This is the drum that the user turns and reads on a 0 to 25 mm micrometer. Lengths run rearward from its reading edge.

- One turn moves the spindle 0.5 mm; the drum shows 0.01 mm.
- Lines at least 0.8 mm apart and 0.08 to 0.20 mm wide. Edge at most 0.4 mm above the scale sleeve, bevel 10 to 20 degrees.
- Scale sleeve inside: 14.8 mm across.
- The spindle ends in a cone, 14.8 mm across at 42.9 mm, tapering 1:2.5 to 13.2 mm at 46.9 mm. The drum seats on it.
- An M4 stem pulls the drum on with about 500 N. Its collar, 8.6 mm across, bears on the drum's end; the screw is 8 mm long and needs 5 mm of thread in the spindle, which starts at 46.7 mm.
- When the stem is slackened, the drum must come free for resetting.
- Up to 0.3 N m by oily fingers. Make 4,000 a year.

Fifty lines are needed, and the edge may be at most 15.6 mm across. At that size they are 0.98 mm apart. They are 90 degree vees, 0.2 mm wide, every fifth one longer, on a 10 degree bevel.

The drum is turned from free-cutting steel and satin chromed against oily hands. Its 15.1 mm bore clears the sleeve by 0.15 mm and leaves a 0.25 mm land at the reading edge.

At the rear the bore narrows in a 1:2.5 cone. Its half angle, 11.3 degrees, is steeper than the friction angle of about 8.5, so it lets go when the stem is slackened. Friction takes up part of the pull as the cone seats, so tight it holds about 500 × 0.15 × 7 / (0.2 + 0.15) = 1.5 N m, five times the fingers' 0.3.

The 2.1 mm floor starts 0.7 mm behind the spindle's cone, so the cones seat first. The drum ends at 49.7 mm, which gives the stem its 5 mm of thread. The knurled grip is 22 mm long and 18.2 mm across.

CAD program (CadQuery, mm):

```python
"""Thimble."""

from math import cos, radians, sin, tan
import cadquery as cq

DIVISIONS = 50
NOSE_AT = 90.6
BOSS_TO = 45.5
SLEEVE_GAP = 0.03
ZERO_AT = 3.2
TICK_DEEP = 0.1
THIMBLE_D, THIMBLE_L, THIMBLE_BORE, EDGE_D, BEVEL = 17.6, 49.7, 15.1, 15.6, 10
BEVEL_L = (THIMBLE_D - EDGE_D) / 2 / tan(radians(BEVEL))
GRIP_D, GRIP_FROM, GRIP_TO, CAP_D = 18.2, 25.5, 47.5, 16.4
GRIP_KNURL = GRIP_D, GRIP_FROM, GRIP_TO, 50, 11, 0.25  # diameter, from, to, diamonds round and along, depth
LINE_SHORT, LINE_LONG = 3.1, 5.1
NOSE_D = 14.8
NOSE_LAND = 1
TAPER = 1 / 2.5
FLOOR_T = 2.1
TAPER_END_D = 13
ZERO_X = BOSS_TO + SLEEVE_GAP + ZERO_AT
TAPER_END = NOSE_AT + NOSE_LAND + (NOSE_D - TAPER_END_D) / TAPER - ZERO_X
NECK_D = 8.6
STEM_HOLE = 4.2


def vee(plane):
    """The section of an engraved line, its point toward -x."""
    return (
        cq.Workplane(plane)
        .workplane(offset=-1)
        .polyline([(-TICK_DEEP, 0), (TICK_DEEP, -2 * TICK_DEEP), (TICK_DEEP, 2 * TICK_DEEP)])
        .close()
    )


def knurl(d, start, end, around, along, deep):
    """A band of diamonds that runs out to its root at both ends."""
    rows, columns = 2 * along, 2 * around

    def corner(k, row):
        crest = (k + row) % 2 == 0 and 0 < row < rows
        r, angle = d / 2 - deep * (not crest), radians(360 * k / columns)
        return cq.Vector(r * cos(angle), r * sin(angle), start + (end - start) * row / rows)

    facets = [[corner(k, row) for k in range(columns)] for row in (0, rows)]
    for k in range(columns):
        for row in range(rows):
            a, b, c, e = corner(k, row), corner(k + 1, row), corner(k + 1, row + 1), corner(k, row + 1)
            facets += [(a, b, c), (a, c, e)] if (k + row) % 2 else [(a, b, e), (b, c, e)]
    faces = [cq.Face.makeFromWires(cq.Wire.makePolygon(facet, close=True)) for facet in facets]
    return cq.Workplane(obj=cq.Solid.makeSolid(cq.Shell.makeShell(faces)))


def thimble_blank():
    bore, body, floor = THIMBLE_BORE / 2, THIMBLE_D / 2, THIMBLE_L - FLOOR_T
    return (
        cq.Workplane("XZ")
        .polyline([
            (bore, 0), (EDGE_D / 2, 0), (body, BEVEL_L), (body, GRIP_TO), (CAP_D / 2, GRIP_TO + 0.2), (CAP_D / 2, GRIP_TO + 0.5),
            (NECK_D / 2, THIMBLE_L), (STEM_HOLE / 2, THIMBLE_L), (STEM_HOLE / 2, floor), (TAPER_END_D / 2, floor),
            (TAPER_END_D / 2, TAPER_END), (bore, TAPER_END - (THIMBLE_BORE - TAPER_END_D) / TAPER),
        ])
        .close()
        .revolve(360, (0, 0, 0), (0, 1, 0))
    )


slope = radians(BEVEL)
bevel = cq.Plane(origin=(EDGE_D / 2, 0, 0), xDir=(cos(slope), 0, -sin(slope)), normal=(sin(slope), 0, cos(slope)))
short, long = (vee(bevel).extrude(1 + length) for length in (LINE_SHORT, LINE_LONG))
lines = [
    (short if k % 5 else long).rotate((0, 0, 0), (0, 0, 1), 360 * k / DIVISIONS).val()
    for k in range(DIVISIONS)
]
grip = knurl(*GRIP_KNURL).cut(cq.Workplane("XY").circle(CAP_D / 2).extrude(THIMBLE_L))

result = thimble_blank().cut(cq.Compound.makeCompound(lines)).union(grip)
```
